Under a wafer turntable's housing, this part leads vacuum 70 kPa below ambient from a 4 mm hose to a turning hollow shaft, and joins the housing to the lift motor's push rod, which pushes and pulls with 13 N and meets sideways stops of 70 m/s² with 0.3 kg centred 65 mm below its upper end. Measured from the housing's underside on the turning axis, the shaft's nose begins 2.5 mm up inside a 10 mm bore; four M3 threads lie on a 54 mm circle, a 3 mm vent at 34 mm radius must stay open, and the push rod's end, 14 mm across with an M8 thread 14 mm deep, stands 12 mm below. The housing joint is sealed by a 10 x 2 mm O-ring, the hose fitting has an M5 thread and an 8 mm hexagon, and we build 150 a year for clean air.

One piece can do both jobs: a flange that carries the air, with a threaded stud below for the push rod. Mostly round, it is turned from aluminium 6061-T6 bar, milled and nickel plated.

The flange fills the 12 mm between housing and push rod. At 62 mm across it holds the four screws and ends 1.5 mm short of the vent. In a sideways stop, 0.3 x 70 x 65 = 1365 N mm bends the M8 stud: 1365 / 23.4 = 58 MPa at its 6.2 mm relief.

A 9.97 mm spigot enters the housing bore by 2 mm, which centres the feed and leaves 0.5 mm below the turning nose. It also supports the O-ring from inside, where the vacuum draws it. The 1.55 mm deep groove squeezes the 2 mm ring by 22.5%.

A 5 mm chamber and a 3 mm duct lead to the M5 port on a milled flat, where the fitting can seal.

CAD program (build123d, mm):

```python
"""Vacuum feed. Heights count from the flange's lower face, 12 mm below the housing's underside."""

from math import cos, radians, sin
from build123d import *

def polar(r, angle):
    return r * cos(radians(angle)), r * sin(radians(angle))


def bolt_circle(d, n, start=0):
    return [polar(d / 2, start + 360 * i / n) for i in range(n)]


def row(pitch, n):
    return [pitch * (i - (n - 1) / 2) for i in range(n)]


PITCH = {3: 0.5, 4: 0.7, 5: 0.8, 6: 1, 8: 1.25}
THREAD_DEPTH = {3: 8, 4: 10, 5: 12, 6: 14, 8: 14}
CLEAR = {3: 3.4, 4: 4.5, 5: 5.5, 6: 6.6}
SLIP = 0.03
NOSE_BORE = 10
VACUUM_BORE = 5
SEAL_GROOVE_D = 15.4
SEAL_GLAND = 1.55
FEED_D, FEED_H, FEED_SPIGOT, FEED_STUD, FEED_CHAMBER, FEED_PORT_Z = 62, 12, 2, 12, 11, 5
FEED_HOLES, RELIEF_D, RELIEF_W = bolt_circle(54, 4, 45), 6.2, 2.5
DUCT_D = 3
UP = (Align.CENTER, Align.CENTER, Align.MIN)
DOWN = (Align.CENTER, Align.CENTER, Align.MAX)
FLIP = Rot(180, 0, 0)
TO_RIGHT = Rot(0, 90, 0)


def below(points, z):
    return [Pos(x, y, z) * FLIP for x, y in points]


FEED_PORT = Pos(FEED_D / 2 - 1, 0, FEED_PORT_Z) * TO_RIGHT


def disc(d, z0, z1, mode=Mode.ADD):
    with Locations((0, 0, z0)):
        Cylinder(d / 2, z1 - z0, align=UP, mode=mode)


def bore(d, z0, z1):
    disc(d, z0, z1, Mode.SUBTRACT)


def block(xs, ys, zs, mode=Mode.ADD):
    with Locations((sum(xs) / 2, sum(ys) / 2, sum(zs) / 2)):
        Box(*(abs(b - a) for a, b in (xs, ys, zs)), mode=mode)


def drilled(places, d, depth):
    with Locations(*places):
        Cylinder(d / 2, depth, align=DOWN, mode=Mode.SUBTRACT)


def tapped(places, m):
    drilled(places, m, THREAD_DEPTH[m])
    drilled(places, round(m - PITCH[m], 1), THREAD_DEPTH[m] + 3 * PITCH[m])


def rim(part, d, z):
    return [e for e in part.edges().filter_by(GeomType.CIRCLE) if abs(e.radius - d / 2) + abs(e.arc_center.Z - z) < 0.001]


top = FEED_H + FEED_SPIGOT
with BuildPart() as p:
    disc(8, -FEED_STUD, -RELIEF_W)
    disc(RELIEF_D, -RELIEF_W, 0)
    disc(FEED_D, 0, FEED_H)
    bore(SEAL_GROOVE_D, FEED_H - SEAL_GLAND, FEED_H)
    disc(NOSE_BORE - SLIP, FEED_H - SEAL_GLAND, top)
    bore(VACUUM_BORE, top - FEED_CHAMBER, top)
    chamfer(rim(p, NOSE_BORE - SLIP, top) + rim(p, 8, -FEED_STUD), 0.8)
    block((FEED_PORT.position.X, FEED_D), row(FEED_D, 2), (0, FEED_H), Mode.SUBTRACT)
    drilled(below(FEED_HOLES, 0), CLEAR[3], FEED_H)
    tapped([FEED_PORT], 5)
    drilled([FEED_PORT], DUCT_D, FEED_PORT.position.X)

result = p.part
```
